This is the left of two side frames in a hydraulic press brake for 4 m plate. Sizes in mm: y runs back from the bend line, z up from the floor.
- Carry 1.6 MN between cylinder and bed at y 0.
- Inner face 1,750 from the machine's middle; a scale's bow passes outside at 1,905.
- Pass the ends of a 4,000 plate at z 1,000, with a 350 flange.
- Bed: rests at z 340, y −50 to 50, and bears at y 200, up to z 720.
- Cylinder flange: let in to y 360, z 2,060 to 2,745. Ram guide: y 260, z 1,470 to 1,970.
- Three ties, ends 360 square, at y/z 620/2,565, 1,380/2,565 and 1,380/260.
- Back gauge: rail at z 650, y 270 to 1,470; drive and fence at y 1,560.
- Outside: gate at y 520, bow steady at y 290, z 1,575.
- Soles up to z 45.
- Cables: pass through at y 1,000, z 260 and 2,565.
- Indoors; 20 a year.

The plate's ends have to pass between cylinder and bed, so the frame is a C. Its throat reaches 400 mm behind the bend line, 50 more than the flange.

It is flame-cut from 150 mm S355 plate, since a casting mould wouldn't pay for 20 a year. The working faces are milled after welding and stress relief, so that they end up true.

Behind the throat the plate is 1,160 deep. The pull gives 1.6 MN / (1,160 × 150) = 9 N/mm², and the bending 1.6 MN × 980 / (150 × 1,160² / 6) = 47. The throat's corners raise that 56, so their radii of 120 and 195 nearly fill the ledges of 140 and 200 that they run into.

The bed rests on a level seat of 88 × 150 mm, at 121 N/mm². Behind it a radius of 150 leads up to the face at y 200. Two 160 mm holes lie above and below the throat, away from its most stressed section.

The model, in FreeCAD:

```python
"""Left frame. Here x = 0 is the middle of its thickness, 1,825 from the machine's middle, and +x runs inward."""

import FreeCAD as App
import Part
from FreeCAD import Vector

FRONT = Vector(0, -1, 0)
BACK = Vector(0, 1, 0)


def span(size, middle=0):
    """The two ends of a size about its middle."""
    return middle - size / 2, middle + size / 2


def row(count, pitch, middle=0):
    """Evenly spaced places about a middle."""
    return [middle + pitch * (k - (count - 1) / 2) for k in range(count)]


FRAME_T = 150
FRAME_BACK, FRAME_TOP, FRAME_FACE = 1560, 2745, 260
THROAT, THROAT_TOP, THROAT_R, THROAT_FOOT_R = 400, 1450, 120, 195
CABLE_HOLE_Y = 1000  # the upper cable hole also takes the sling
TOE_Y, TOE_TOP, TOE_CHAMFER = -70, 295, 40
TOE_SEAT, TOE_SEAT_Y, TOE_R = 340, -38, 150  # each toe carries half the pressing force, on a level seat that runs into a milled root
FLANGE_BACK, FLANGE_DROP, FLANGE_HEEL = 360, 140, 60  # a cylinder's flange is let into the frame and reaches below the cylinder
SOLE_T = 45
TIE = 250
TIE_TOP, FRONT_TIE_Y, REAR_TIE_Y = 2690, 620, 1380
TIES = [(FRONT_TIE_Y, TIE_TOP - TIE / 2), (REAR_TIE_Y, TIE_TOP - TIE / 2), (REAR_TIE_Y, 260)]
TIE_SCREWS = [(y, z) for y in span(300) for z in span(300)]
BED_T = 100
BED_TOP = 720
BED_FACE, BED_GAP = -BED_T / 2, 50
BED_BACK = BED_FACE + 2 * BED_T + BED_GAP  # rear plate of the box
LIFT_HOLE = 160
BED_SCREW_Z = 625  # an M36 screw draws the bed against the face at BED_BACK
CYLINDER_Z = 2200
CYLINDER_H = FRAME_TOP - CYLINDER_Z
FLANGE_SEAM = [(FLANGE_BACK, CYLINDER_H), (FLANGE_BACK, FLANGE_HEEL - FLANGE_DROP), (FLANGE_BACK - FLANGE_HEEL, -FLANGE_DROP), (FRAME_FACE, -FLANGE_DROP)]
WAY_Z = 1720
WAY_SCREWS = row(4, 130)
BOW_W = 110
STEADY_AT = (290, THROAT_TOP + BOW_W + 15)
GAUGE_Z = 650
RAIL30_Y = 870
RAIL30_SCREWS = row(15, 80)
FRONT_BEARING_YS = (205, 250)
REAR_BEARING_YS = (1490, 1540)
BEARING_SCREWS = span(76)
CHANNEL_SCREWS = span(70)
GATE_Y = 470
GATE_H = 1270
TUBE = 30
HINGE_GAP = 5
GATE_LUG_ZS = (490, 1710)
GATE_LUG_SCREWS = (35, 65)
FENCE_Z = 745
FENCE_RAIL_ZS = (FENCE_Z + TUBE / 2, FENCE_Z + 1.5 * TUBE + GATE_H + 2 * HINGE_GAP)


def outline(corners, x):
    """A face across X of corners (y, z) or, where square, (y, z, radius)."""
    points = [Vector(x, c[0], c[1]) for c in corners]
    runs = []
    for k, corner in enumerate(corners):
        point = points[k]
        if len(corner) == 3:
            radius = corner[2]
            before = (points[k - 1] - point).normalize() * radius
            after = (points[(k + 1) % len(points)] - point).normalize() * radius
            center = point + before + after
            middle = center + (point - center).normalize() * radius
            runs.append([point + before, middle, point + after])
        else:
            runs.append([point])
    edges = []
    for k, run in enumerate(runs):
        edges.append(Part.LineSegment(runs[k - 1][-1], run[0]).toShape())
        if len(run) == 3:
            edges.append(Part.Arc(*run).toShape())
    return Part.Face(Part.Wire(edges))


def drill(points, way, diameter, depth):
    """Holes; tapped ones are drawn at their major diameter."""
    return [Part.makeCylinder(diameter / 2, depth, Vector(*point), way) for point in points]


FRAME_OUTLINE = [(TOE_Y, SOLE_T), (FRAME_BACK, SOLE_T), (FRAME_BACK, FRAME_TOP), *[(y, CYLINDER_Z + z) for y, z in FLANGE_SEAM], (FRAME_FACE, THROAT_TOP),
                 (THROAT, THROAT_TOP, THROAT_R), (THROAT, BED_TOP, THROAT_FOOT_R), (BED_BACK, BED_TOP), (BED_BACK, TOE_SEAT, TOE_R), (TOE_SEAT_Y, TOE_SEAT),
                 (TOE_SEAT_Y, TOE_TOP), (TOE_Y, TOE_TOP - TOE_CHAMFER)]
side = -1

inner, outward, inward = -side * FRAME_T / 2, Vector(side, 0, 0), Vector(-side, 0, 0)
frame = outline(FRAME_OUTLINE, -FRAME_T / 2).extrude(Vector(FRAME_T, 0, 0))
holes = drill([(inner, CABLE_HOLE_Y, z) for y, z in TIES[1:]], outward, LIFT_HOLE, FRAME_T)
holes += drill([(0, BED_BACK, BED_SCREW_Z)], BACK, 36, 80)
holes += drill([(0, FRAME_FACE, WAY_Z + z) for z in WAY_SCREWS], BACK, 16, 35)
holes += drill([(-inner, *STEADY_AT)], inward, 10, 24)
holes += drill([(inner, y + u, z + v) for y, z in TIES for u, v in TIE_SCREWS], outward, 24, 45)
holes += drill([(inner, RAIL30_Y + y, GAUGE_Z) for y in RAIL30_SCREWS], outward, 8, 22)
holes += drill([(inner, sum(ys) / 2, GAUGE_Z + z) for ys in (FRONT_BEARING_YS, REAR_BEARING_YS) for z in BEARING_SCREWS], outward, 10, 26)
holes += drill([(-inner, GATE_Y + y, z) for y in GATE_LUG_SCREWS for z in GATE_LUG_ZS], inward, 12, 26)
holes += drill([(0, FRAME_BACK, GAUGE_Z + z) for z in CHANNEL_SCREWS], FRONT, 12, 26)
holes += drill([(0, FRAME_BACK, z) for z in FENCE_RAIL_ZS], FRONT, 10, 28)

result = frame.cut(holes)
Part.show(result)
```
